This is the chassis of a bolt-on optical encoder. Datum: its seat on the motor, z away from it.

- Motor: 62 bore, 3 deep, O-ring at its mouth; four M4 on a 90 circle at 40°.
- Coupling: 15 across to z 5.3, then 11 to z 6.8; turned to a mark here.
- Two bearings 8 × 16 × 5 with a 1 mm spacer, z 6.8 to 17.8, bonded in.
- Encoder shaft: 11 across above the bearings, then from z 18.4 a shoulder 20 across for the disc; it turns and must not touch the hub.
- Detector board: 1 thick, on z 17.4, centred by a 24 mm round; M2 screws at (±9, −27.4); pin tails stand 0.5 below it at y −29.3.
- Holder ring: same level; 1.5 pegs at radius 25.4, 0° and 90°; four M2.5 on a 56 circle at 45°.
- Cap: seat at z 6, bore 73.3, O-ring; four M3 on a 90 circle at 55°.

The disc is read across 0.4 mm. 100 °C, IP67, 30,000 a year.

With a 0.4 mm reading gap, the deck under the detector must be square to the bearings. So bearing seat, deck and cap seat are turned in one chucking. The blank is die-cast A380, which suits thin walls and many features at this volume.

A 6 mm plate, 84 across, carries the screws of motor and cap. From it a tower 62 across rises to the deck at z 17.4. It is hollow below, with walls of about 4.3 mm, and 3.5 at the pilot's mouth, for the coupling. In its middle a hub holds the bearings in a 16.03 seat, which leaves 0.03 for the bond; a lip with a 13.4 hole stops them and bears the coupling's mark.

The hub's 24 mm top stands 1 above the deck and centres the board. That is level with the underside of the shaft's 20 mm shoulder, so a well 21 across and 0.6 deep is sunk in it: the shoulder turns 0.5 clear of the rim and 0.6 above the well's floor. A pocket 1.5 deep clears the pin tails.

The pilot is 61.97 × 2.7, so the plate seats before the pilot bottoms. A 73 mm ring, 3 high, carries the cap's O-ring.

CAD program (FreeCAD, mm):

```python
"""Encoder base."""

import math
import FreeCAD as App
import Part
from FreeCAD import Vector

STOCK = 0.5
CORE_DRAFT = 2
LEAD_IN = 0.5
SPIGOT, SPIGOT_PLAY = 3, 0.03
PITCH = {2: 0.4, 2.5: 0.45, 3: 0.5, 4: 0.7, 5: 0.8}
CLEARANCE = {2: 2.4, 2.5: 2.9, 3: 3.4, 4: 4.5, 5: 5.5}
DRILL_POINT, TAP_RUN_OUT = 140, 2  # degrees; pitches of drilled hole under a thread
FLANGE_T = 12
COLLAR_T = 5
FRAME_L = 80
BRACKET_L = 27.5
FRAME_Z = FLANGE_T + COLLAR_T
BRACKET_Z = FRAME_Z + FRAME_L
ENCODER_Z = BRACKET_Z + BRACKET_L
BONDED_PLAY = 0.03
HUB_Z = 114.5
HUB_L = 4.5
SLIDER_L = 7
SLIDER_FLOAT = 0.4
BASE_MARK_AT = (0, 9)
MARK_DEEP = 0.4
SLIDER_Z = HUB_Z + HUB_L + SLIDER_FLOAT
ENCODER_BEARING = (8, 16, 5)  # 688
SHIM_T = 1
ENCODER_BEARING_Z = SLIDER_Z + SLIDER_L + SLIDER_FLOAT + HUB_L
BASE_W, BASE_FLAT, BASE_T = 84, 54, 6
ENCODER_PCD = 90
BASE_SCREW_ANGLE = 40
BASE_M = 4
CAP_SCREW_ANGLE = 55
CAP_M = 3
BASE_PILOT_D, BASE_WALL, BASE_HUB_D, BASE_LIP_D, CAP_SPIGOT_D, CAP_SPIGOT_H = 62, 3.5, 22, 13.4, 73, 3
BEARINGS_TOP_Z = ENCODER_BEARING_Z + 2 * ENCODER_BEARING[2] + SHIM_T
DETECTOR_T, DECK_HUB_D, DECK_WELL_D, DECK_WELL_DEEP, TAIL_ROOM = 1.0, 24, 21, 0.6, (12.5, 4, 1.5)
HUB_TOP_Z = BEARINGS_TOP_Z + DECK_WELL_DEEP
DECK_Z = HUB_TOP_Z - DETECTOR_T
HOLDER_ID = 49.2
HOLDER_WALL = 1.8
HOLDER_PCD = 56
HOLDER_M = 2.5
HOLDER_THREAD = 6.5
HOLDER_PEG_HOLE = 1.6
HOLDER_PEG_DEEP = 2
DETECTOR_SCREWS = [(-9, -27.4), (9, -27.4)]
DETECTOR_M = 2
DETECTOR_THREAD = 4.8
HEADER_Y = -29.3


def polar(radius, angle):
    return radius * math.cos(math.radians(angle)), radius * math.sin(math.radians(angle))


def four(pcd, angle):
    return [polar(pcd / 2, angle + 90 * k) for k in range(4)]


def lean(height, angle):
    return height * math.tan(math.radians(angle))


def quartered(points):
    """One quarter of an outline, repeated all round."""
    turns = (lambda x, y: (x, y), lambda x, y: (-y, x), lambda x, y: (-x, -y), lambda x, y: (y, -x))
    return [(*turn(*p[:2]), *p[2:]) for turn in turns for p in points]


def neighbours(points):
    """Each point between the one before and the one after."""
    return zip(points[-1:] + points[:-1], points, points[1:] + points[:1])


def directions(before, point, after):
    """The tip of a corner, the ways back and on from it, and half its angle."""
    tip = Vector(*point[:2])
    back = (Vector(*before[:2]) - tip).normalize()
    on = (Vector(*after[:2]) - tip).normalize()
    return tip, back, on, back.getAngle(on) / 2


def corner(before, point, after):
    """Where a rounded corner begins, its middle, and where it ends."""
    tip, back, on, half = directions(before, point, after)
    radius = point[2]
    reach = radius / math.tan(half)
    middle = tip + (back + on).normalize() * (radius / math.sin(half) - radius)
    return [tip + back * reach, middle, tip + on * reach]


def outline(points):
    """A flat wire through the points, with its corners rounded."""
    corners = [corner(a, p, b) if len(p) == 3 else [Vector(*p)] for a, p, b in neighbours(points)]
    edges = []
    for c, following in zip(corners, corners[1:] + corners[:1]):
        if len(c) == 3:
            edges.append(Part.Arc(*c).toShape())
        edges.append(Part.LineSegment(c[-1], following[0]).toShape())
    return Part.Wire(edges)


def inset(points, distance):
    """The points of a rounded convex outline, moved inward."""
    moved = []
    for a, p, b in neighbours(points):
        tip, back, on, half = directions(a, p, b)
        tip = tip + (back + on).normalize() * (distance / math.sin(half))
        moved.append((tip.x, tip.y, p[2] - distance))
    return moved


def spun(contour):
    """A contour of (radius, z), revolved about z."""
    face = Part.Face(outline(contour))
    face.rotate(Vector(0, 0, 0), Vector(1, 0, 0), 90)
    return face.revolve(Vector(0, 0, 0), Vector(0, 0, 1), 360)


def drafted(points, z0, z1, angle):
    """A rounded outline at z0, drawn to z1 and narrowing by the angle."""
    start = outline(points).translated(Vector(0, 0, z0))
    end = outline(inset(points, lean(abs(z1 - z0), angle))).translated(Vector(0, 0, z1))
    return Part.makeLoft([start, end], True, True)


def drafted_disc(d, z0, z1, angle, at=(0, 0)):
    """A disc at z0, drawn to z1 and narrowing by the angle."""
    height = abs(z1 - z0)
    way = math.copysign(1, z1 - z0)
    return Part.makeCone(d / 2, d / 2 - lean(height, angle), height, Vector(*at, z0), Vector(0, 0, way))


def pad(width, length, radius):
    x, y = width / 2, length / 2
    return [(x, -y, radius), (x, y, radius), (-x, y, radius), (-x, -y, radius)]


def drilled_depth(m, thread):
    return thread + TAP_RUN_OUT * PITCH[m]


def tapped_hole(m, thread):
    """A blind tapped hole from z = 0 down."""
    core, deep = (m - PITCH[m]) / 2, drilled_depth(m, thread)
    return spun([(0, 0), (m / 2, 0), (m / 2, -thread), (core, -thread), (core, -deep), (0, -deep - lean(core, 90 - DRILL_POINT / 2))])


BASE_HOLES, CAP_HOLES, HOLDER_HOLES = four(ENCODER_PCD, BASE_SCREW_ANGLE), four(ENCODER_PCD, CAP_SCREW_ANGLE), four(HOLDER_PCD, 45)
HOLDER_PEGS = four(HOLDER_ID + HOLDER_WALL - 0.15, 0)[:2]
PILOT_R, PILOT_L, SMALL_SEAT_R = (BASE_PILOT_D - SPIGOT_PLAY) / 2, SPIGOT - 0.3, (ENCODER_BEARING[1] + BONDED_PLAY) / 2
BASE_LIP_Z, BASE_TOP, BASE_DECK, BASE_WELL = ENCODER_BEARING_Z - ENCODER_Z, HUB_TOP_Z - ENCODER_Z, DECK_Z - ENCODER_Z, BEARINGS_TOP_Z - ENCODER_Z
BASE_CORNER_R = math.hypot(BASE_W, BASE_FLAT) / 2 + 1
TOWER_R, SPIGOT_TOP, DECK_UNDER = BASE_PILOT_D / 2, BASE_T + CAP_SPIGOT_H, BASE_DECK - 4
BASE_FRONT = [(PILOT_R - LEAD_IN, -PILOT_L), (PILOT_R, LEAD_IN - PILOT_L), (PILOT_R, 0), (BASE_CORNER_R, 0)]
BASE_DECK_CUT = [(DECK_HUB_D / 2 - 0.3, BASE_TOP), (DECK_HUB_D / 2, BASE_TOP - 0.3), (DECK_HUB_D / 2, BASE_DECK), (TOWER_R + 1, BASE_DECK)]
BASE_SEAT_CUT = [(CAP_SPIGOT_D / 2 - LEAD_IN, SPIGOT_TOP), (CAP_SPIGOT_D / 2, SPIGOT_TOP - LEAD_IN), (CAP_SPIGOT_D / 2, BASE_T), (BASE_CORNER_R, BASE_T)]
BASE_BORE = [(DECK_WELL_D / 2, BASE_TOP), (DECK_WELL_D / 2, BASE_WELL), (SMALL_SEAT_R + 0.3, BASE_WELL), (SMALL_SEAT_R, BASE_WELL - 0.3), (SMALL_SEAT_R, BASE_LIP_Z), (BASE_LIP_D / 2 - 0.5, BASE_LIP_Z)]


def encoder_outline():
    return quartered([(BASE_W / 2, BASE_FLAT / 2, 3), (BASE_FLAT / 2, BASE_W / 2, 3)])


def base_hollow():
    """The room under the deck, for the coupling."""
    wall, hub, lip = PILOT_R - BASE_WALL, BASE_HUB_D / 2, BASE_LIP_Z - 1.2
    centre, axis = Vector(0, 0, 0), Vector(0, 0, 1)
    hollow = spun([(0, -PILOT_L), (wall, -PILOT_L), (wall - 0.6, DECK_UNDER, 1.5), (hub + 0.5, DECK_UNDER, 1.5), (hub, lip), (BASE_LIP_D / 2 + 0.1, lip), (BASE_LIP_D / 2, BASE_LIP_Z + STOCK), (0, BASE_LIP_Z + STOCK)])
    hollow.rotate(centre, axis, 45)  # puts the seam inside a screw boss
    boss = drafted_disc(7, DECK_UNDER + 1, BASE_DECK - HOLDER_THREAD - 3, CORE_DRAFT, (HOLDER_PCD / 2, 0))
    for k in range(4):
        hollow = hollow.cut(boss.rotated(centre, axis, 45 + 90 * k))
    return hollow.fuse(drafted_disc(2, lip, lip + MARK_DEEP, 20, BASE_MARK_AT))


def base_casting():
    seat, ring = BASE_T + STOCK, CAP_SPIGOT_D / 2
    casting = drafted(encoder_outline(), -STOCK, seat, 1.5)
    casting = casting.fuse(drafted_disc(BASE_PILOT_D + 2.4 * STOCK, -STOCK, -PILOT_L, CORE_DRAFT))
    casting = casting.fuse(spun([(0, seat), (TOWER_R + 0.4, seat), (TOWER_R, BASE_DECK + STOCK), (DECK_HUB_D / 2 + 0.6, BASE_DECK + STOCK), (DECK_HUB_D / 2 + STOCK, BASE_TOP), (0, BASE_TOP)]))
    # room for the pin header's tails
    tails = drafted(pad(TAIL_ROOM[0], 2 * TAIL_ROOM[1], 1), BASE_DECK + STOCK, BASE_DECK - TAIL_ROOM[2], 5)
    casting = casting.cut(tails.translated(Vector(0, HEADER_Y - TAIL_ROOM[1] / 2, 0)))
    casting = casting.fuse(spun([(ring + 0.6, seat), (ring + STOCK, SPIGOT_TOP), (ring - 2.4, SPIGOT_TOP), (ring - 2.6, seat)]))
    casting = casting.cut(base_hollow())
    return casting.cut(drafted_disc(2 * SMALL_SEAT_R - 0.6, BASE_TOP, BASE_LIP_Z + STOCK, 2.5))


base = base_casting()
base = base.cut(spun([*BASE_FRONT, (BASE_CORNER_R, -PILOT_L)]))
base = base.cut(spun([*BASE_DECK_CUT, (TOWER_R + 1, BASE_TOP)]))
base = base.cut(spun([*BASE_SEAT_CUT, (BASE_CORNER_R, SPIGOT_TOP)]))
base = base.cut(spun([(0, BASE_TOP), *BASE_BORE, (0, BASE_LIP_Z)]))
for holes, d in ((BASE_HOLES, CLEARANCE[BASE_M]), (CAP_HOLES, CAP_M)):
    for x, y in holes:
        base = base.cut(Part.makeCylinder(d / 2, BASE_T + 2, Vector(x, y, -1)))
for holes, m, thread in ((HOLDER_HOLES, HOLDER_M, HOLDER_THREAD), (DETECTOR_SCREWS, DETECTOR_M, DETECTOR_THREAD)):
    for x, y in holes:
        base = base.cut(tapped_hole(m, thread).translated(Vector(x, y, BASE_DECK)))
for x, y in HOLDER_PEGS:
    base = base.cut(Part.makeCylinder(HOLDER_PEG_HOLE / 2, HOLDER_PEG_DEEP, Vector(x, y, BASE_DECK - HOLDER_PEG_DEEP)))

result = base.removeSplitter()
Part.show(result)
```
